One lamp lights a toy's clear antennae from below. It stands on a circuit board 1.2 mm thick, in two 0.9 mm holes that are 2.5 mm apart. The light enters the antennae through a round passage, 4.2 mm across, whose mouth lies straight above the lamp, 6.9 mm over the board's top face; nothing may touch that mouth when the head is slid on. Supply is 4.5 V through a resistor on the board, and the toy may be dropped from 0.9 m. The yearly need is 100,000.

This is a catalogue item, so the work is choosing a size that fits the gap. A standard 3 mm LED does: its domed body rises 5.16 mm from the base. Set 0.3 mm above the board, its tip stands at 5.5 mm and leaves 1.4 mm below the passage. A common 5 mm LED is over 8 mm tall and would hit the mouth.

The 3 mm body is narrower than the 4.2 mm passage, so most of its forward beam goes in even if the head sits slightly off. The base has a flange 3.8 mm across and 1 mm high.

The two leads are 0.5 mm square, or 0.71 mm over their corners, and pass the 0.9 mm holes. Cut to 4 mm, they cross the gap and the board and leave 2.5 mm below for the solder joint.

The model, in build123d:

```python
"""Antenna LED; z = 0 is its base, which stands 0.3 mm above the board's top face."""

import math
from build123d import *

FINE_DRAFT = 0.6
LAMP_D, LAMP_FLANGE_D, LAMP_FLANGE_H, LAMP_LEADS, LAMP_PITCH = 3, 3.8, 1, 4, 2.5  # 3 mm LED


def tan(degrees):
    return math.tan(math.radians(degrees))


def about(middle, half):
    return middle - half, middle + half


def outline(points):
    return Face(Wire.make_polygon(points))


def peg(x, y, z0, z1, d, draft=FINE_DRAFT):
    """A boss or core pin that is d across at z0 and narrows toward z1."""
    at, h = Plane((x, y, z0), x_dir=(1, 0, 0), z_dir=(0, 0, z1 - z0)), abs(z1 - z0)
    return Solid.make_cone(d / 2, d / 2 - h * tan(draft), h, at) if draft else Solid.make_cylinder(d / 2, h, at)


def block(xs, ys, z0, z1, draft=FINE_DRAFT, r=0):
    """A rib, pad or pocket that fills xs and ys at z0 and narrows toward z1; r rounds its corners."""
    at = Plane((sum(xs) / 2, sum(ys) / 2, z0), x_dir=(1, 0, 0), z_dir=(0, 0, z1 - z0))
    w, l = abs(xs[1] - xs[0]) / 2, abs(ys[1] - ys[0]) / 2
    face = outline([(-w, -l), (w, -l), (w, l), (-w, l)])
    face = at * (face.fillet_2d(r, face.vertices()) if r else face)
    return Solid.extrude_taper(face, (0, 0, z1 - z0), draft) if draft else Solid.extrude(face, (0, 0, z1 - z0))


def lamp_bulb():
    with BuildPart() as bulb:
        add(peg(0, 0, 0, 5.16, LAMP_D, 0))
        fillet(bulb.edges().sort_by(Axis.Z)[-1], 1.4)
        add(peg(0, 0, 0, LAMP_FLANGE_H, LAMP_FLANGE_D, 0))
    return bulb.part


def lamp_leads(ys, z0, z1):
    return [block(about(k * LAMP_PITCH / 2, 0.25), ys, z0, z1, 0) for k in (1, -1)]


with BuildPart() as lamp:
    add([lamp_bulb(), *lamp_leads(about(0, 0.25), 0, -LAMP_LEADS)])

result = lamp.part
```
